- Job: draws the lugs of a two-jaw vacuum clamp together, and swings aside to open it without coming off.
- Datum: the axis of its pivot, a Ø4 rivet across a fork 5.8 mm wide. The fork's rounded floor is 6.5 mm from the rivet, and its lug is 8.5 mm deep, centred on the rivet.
- The other lug has an open fork, also 5.8 mm wide, which the shank enters sideways. Its washer seat is about 17 mm from the datum when closed, and about 34 mm when the clamp first goes on.
- The washer is 1 mm thick. The wing nut is M5 × 0.8 with 7.5 mm of thread.
- The jaw's back reaches 39 mm from the datum; the bolt should not stand out beyond it.
- Tension: 1,000 N. The bolt must not turn with the nut.
- Clean-room air, −20 to 150 °C, no plating.
- 20,000 a year.

Length is squeezed from two sides. The nut must catch with its seat at 35 mm, and the tip must stay below 39 mm. A length of 38 mm gives two or three threads of first grip.

The thread runs 28 mm back from the tip, to 10 mm from the pivot, so the nut never reaches its end on a closed joint.

The eye starts as a Ø8.5 ball, as deep as the lug, upset on 304 wire and trimmed to 5.2 mm flats. In the 5.8 mm fork it swings freely, and its flats stop it from turning with the nut. The hole is Ø4.2, for a running fit on the rivet.

Stresses are low: 1,000 / 14.2 = 70 MPa in the thread and about 50 MPa beside the hole. An R1 fillet joins the ball to the shank, and a 0.6 mm chamfer helps the nut to start. Bare stainless threads can gall, so this one is rolled and lightly pasted.

The model, in CadQuery:

```python
"""Swing bolt. The eye at the origin, its hole along y, the shank along z."""

import math
import cadquery as cq

RUNNING_HOLE_D = 4.2  # in the eye, for the Ø4 rivet
THREAD_D = 5
BOLT_LENGTH = 38  # from the middle of the eye
TIP_CHAMFER = 0.6
EYE_D = 8.5
EYE_T = 5.2
NECK_R = 1

# height at which the shank leaves the ball
neck_z = math.sqrt((EYE_D / 2) ** 2 - (THREAD_D / 2) ** 2)

bolt = (
    cq.Workplane("XY")
    .sphere(EYE_D / 2)
    .union(cq.Workplane("XY").circle(THREAD_D / 2).extrude(BOLT_LENGTH))
    .edges(cq.selectors.BoxSelector((-0.5, -0.5, neck_z - 0.5), (0.5, 0.5, neck_z + 0.5)))
    .fillet(NECK_R)
    .faces(">Z")
    .edges()
    .chamfer(TIP_CHAMFER)
    .intersect(cq.Workplane("XY").box(2 * EYE_D, EYE_T, 3 * BOLT_LENGTH))
    .cut(cq.Workplane("XZ").circle(RUNNING_HOLE_D / 2).extrude(EYE_T, both=True))
)

result = bolt
```
